This piece bolts a 400 W servo motor to the machine, holds its front bearing and closes the frame. Sizes run rearward from the mounting face, in mm.

- Machine: 60 square, pilot 50 h7 standing 3 forward, four M5 screws on a 70 circle, on the diagonals.
- Bearing: 35 outside, from 1 to 12. A 26 rotor must pass in from the front.
- Retaining plate: 47.4 across, rim at 0.5. It must never bottom, and needs 0.4 beneath. Three M2 screws at radius 21, at 60°, 180° and 300°.
- Frame: starts at 10.5, bore 54, corners relieved beyond 20 from each centreline. Four M3 screws at (26, 16) and its quarter turns, tips at 5.3. One 2 mm spring pin at (11.5, 27.5), 3 deep.
- The winding starts at 13.8.

The bearing brings 340 N radial and 167 N axial; the frame brings 3.82 N m. Expect 95 °C. We need 30,000 a year.

The shape mixes a square plate, a bearing housing and many holes, and 30,000 a year pays for a die. So it is die cast in A380, then turned on both sides, drilled and tapped.

- The plate is 6 mm thick. Draft of 2° runs both ways from a parting line 5 mm behind the face.
- The bearing seat is 35.01 mm. Its load is light: 340 N / (35 × 11) = 0.9 MPa. The shoulder behind it opens to 30 mm, which passes the 26 mm rotor and still backs the outer ring.
- The recess floor lies at 0.9 mm, which keeps the plate's rim 0.4 mm clear.
- A 53.97 mm spigot centres the frame and ends at 13.5 mm, short of the winding.
- Three cored pockets, 10 mm deep, avoid a thick ring of metal round the seat. The solid ribs between them take the M2 threads.
- The M3 screws engage 5.2 mm of thread, 1.7 diameters.

The model, in CadQuery:

```python
"""Front flange."""

from math import cos, radians, sin, tan
import cadquery as cq

SQUARE = 60
LOBE_HALF = 20  # half the width of a flat, up to the corner reliefs
RELIEF_R = 5
LOBE_R = 2.5
CORNER_HOLE = (16, 26)  # a hole in each corner of a flat: four (TIE_SCREWS) take the frame's M3 screws, the other four (COVER_SCREWS) take none in this piece and are only cored
LEAD_IN = 0.5
SPIGOT_PLAY = 0.03
FRAME_PIN, SPRING_PIN_D, SPRING_PIN_L = (11.5, 27.5), 2, 6  # one in each end of the frame clocks flange and bracket, and bonds the three to earth
SPRING_PIN_HOLE = SPRING_PIN_L / 2 + 0.2
FRAME_FRONT = 10.5
PITCH = {2: 0.4, 2.5: 0.45, 3: 0.5}
DRILL_POINT = 140
FLANGE_T = 6
FLANGE_R = 5
FLANGE_EDGE, FLANGE_BACK_EDGE = 0.5, 1
CAST_DRAFT = 2
CORE_DRAFT = 3.5
MOUNT_PCD = 70
MOUNT_HOLE = 5.5
PILOT_D = 49.99
PILOT_H = 3
PILOT_EDGE = 0.3
RECESS_D = 47.6
PLATE_SEAT, PLATE_NIP = 0.5, 0.4  # the plate's rim stays off the floor with bearing, seat, spacer and plate at their limits, so it always clamps the outer ring
RECESS_FLOOR = PLATE_SEAT + PLATE_NIP
FLANGE_REAR = 13.5
FLANGE_THROAT = 30  # lets the magnets pass
POCKET_R, POCKET_W, POCKET_ARC, POCKET_FLOOR = 22.5, 5.2, 95, 3.5  # three cored pockets
CORNER_CORE_D = 4.6  # cores the corners that have no screw
PLATE_SCREW_R = 21
FRONT_BEARING = (15, 35, 11, 21.4, 6)
FRONT_BEARING_Z = 1
SEAT_PLAY = 0.01  # H7
FRAME_FRONT_BORE = 54  # leaves a shoulder for the stack


def polar(r, angle):
    return r * cos(radians(angle)), r * sin(radians(angle))


def quartered(x, y):
    return [(x, y), (-y, x), (-x, -y), (y, -x)]


COVER_SCREWS = quartered(*CORNER_HOLE)
TIE_SCREWS = quartered(*CORNER_HOLE[::-1])
MOUNT_HOLES = [polar(MOUNT_PCD / 2, 45 + 90 * k) for k in range(4)]
PLATE_SCREWS = [polar(PLATE_SCREW_R, 60 + 120 * k) for k in range(3)]
PLATE_TAP = (2, 6.2, 7.2)
TIE_TAP = (3, 6.2, 7.2)


def level(z):
    return cq.Workplane("XY", origin=(0, 0, z))


def revolved(*points):
    """A solid of revolution about z, from the radius and z of each corner."""
    return cq.Workplane("XZ").polyline(points).close().revolve(360, (0, 0, 0), (0, 1, 0))


def body_outline():
    """The square with its four corner reliefs, which leave room for the mounting screws."""
    relief = 2 * (SQUARE / 2 - LOBE_HALF)
    return (
        cq.Sketch()
        .rect(SQUARE, SQUARE)
        .rarray(SQUARE, SQUARE, 2, 2)
        .rect(relief, relief, mode="s")
        .reset()
        .vertices("not (>X or <X or >Y or <Y)")
        .fillet(RELIEF_R)
        .reset()
        .vertices(">X or <X or >Y or <Y")
        .fillet(LOBE_R)
        .reset()
    )


def blind_hole(d, depth, drill, drilled):
    """A hole that goes down from z = 0, is tapped or reamed to d over depth, and ends in the drill's point."""
    step = [(d / 2, -depth), (drill / 2, -depth)] if d > drill else []
    point = drill / 2 / tan(radians(DRILL_POINT / 2))
    return revolved((0, 0), (d / 2, 0), *step, (drill / 2, -drilled), (0, -drilled - point))


def tapped_hole(d, thread, drilled):
    return blind_hole(d, thread, d - PITCH[d], drilled)


def spring_pin_hole():
    return blind_hole(SPRING_PIN_D, SPRING_PIN_HOLE, SPRING_PIN_D, SPRING_PIN_HOLE)


FLANGE_PARTING = FLANGE_T - FLANGE_BACK_EDGE


def flange_body():
    """Square plate and neck, drafted both ways from the parting line."""
    square = cq.Sketch().rect(SQUARE, SQUARE).vertices().fillet(FLANGE_R).reset()
    front = (
        level(FLANGE_PARTING)
        .placeSketch(square)
        .extrude(-FLANGE_PARTING, taper=CAST_DRAFT)
        .faces("<Z")
        .edges()
        .chamfer(FLANGE_EDGE)
    )
    back = level(FLANGE_PARTING).placeSketch(square).extrude(FLANGE_BACK_EDGE, taper=30)
    neck = level(FLANGE_PARTING).placeSketch(body_outline()).extrude(FRAME_FRONT - FLANGE_PARTING, taper=CAST_DRAFT)
    return front.union(back).union(neck)


def pocket_outline(z, width):
    """An arc-shaped slot about the x axis, with round ends."""
    inner, outer, half = POCKET_R - width / 2, POCKET_R + width / 2, POCKET_ARC / 2
    x, y = polar(POCKET_R, half)
    dx, dy = polar(width / 2, half + 90)
    return (
        level(z)
        .moveTo(*polar(outer, -half))
        .threePointArc((outer, 0), polar(outer, half))
        .threePointArc((x + dx, y + dy), polar(inner, half))
        .threePointArc((inner, 0), polar(inner, -half))
        .threePointArc((x + dx, -y - dy), polar(outer, -half))
        .close()
        .val()
    )


def flange_pockets():
    """Three cored pockets round the bearing seat, whose ribs take the plate's screws, and one in each idle corner."""
    depth = FLANGE_REAR - POCKET_FLOOR
    floor_w = POCKET_W - 2 * depth * tan(radians(CORE_DRAFT))
    pocket = cq.Workplane(
        obj=cq.Solid.makeLoft([pocket_outline(FLANGE_REAR, POCKET_W), pocket_outline(POCKET_FLOOR, floor_w)], True)
    )
    pockets = level(FLANGE_REAR).pushPoints(COVER_SCREWS).circle(CORNER_CORE_D / 2).extrude(-depth, taper=CORE_DRAFT)
    for k in range(3):
        pockets = pockets.union(pocket.rotate((0, 0, 0), (0, 0, 1), 120 * k))
    return pockets.faces("<Z").edges().fillet(0.8)


seat, pilot, recess = (FRONT_BEARING[1] + SEAT_PLAY) / 2, PILOT_D / 2, RECESS_D / 2
spigot, shoulder = (FRAME_FRONT_BORE - SPIGOT_PLAY) / 2, FRONT_BEARING_Z + FRONT_BEARING[2]
plate_tap, tie_tap, pin_hole = tapped_hole(*PLATE_TAP), tapped_hole(*TIE_TAP), spring_pin_hole()
plate_tap = plate_tap.rotate((0, 0, 0), (1, 0, 0), 180)

flange = flange_body().union(
    revolved((0, -PILOT_H), (pilot - PILOT_EDGE, -PILOT_H), (pilot, PILOT_EDGE - PILOT_H), (pilot, FRAME_FRONT), (spigot, FRAME_FRONT),
             (spigot, FLANGE_REAR - LEAD_IN), (spigot - LEAD_IN, FLANGE_REAR), (0, FLANGE_REAR))
)
flange = flange.cut(
    revolved((0, -PILOT_H), (recess + PILOT_EDGE, -PILOT_H), (recess, PILOT_EDGE - PILOT_H), (recess, RECESS_FLOOR), (seat + PILOT_EDGE, RECESS_FLOOR),
             (seat, RECESS_FLOOR + PILOT_EDGE), (seat, shoulder), (FLANGE_THROAT / 2, shoulder), (FLANGE_THROAT / 2, FLANGE_REAR), (0, FLANGE_REAR))
)
flange = flange.cut(flange_pockets())
flange = (
    flange.copyWorkplane(cq.Workplane(cq.Plane((0, 0, 0), (1, 0, 0), (0, 0, -1))))
    .pushPoints(MOUNT_HOLES)
    .cskHole(MOUNT_HOLE, MOUNT_HOLE + 2 * PILOT_EDGE, 90, FLANGE_T)
)
for x, y in PLATE_SCREWS:
    flange = flange.cut(plate_tap.translate((x, y, RECESS_FLOOR)))
for x, y in TIE_SCREWS:
    flange = flange.cut(tie_tap.translate((x, y, FRAME_FRONT)))
flange = flange.cut(pin_hole.translate((*FRAME_PIN, FRAME_FRONT)))

result = flange
```
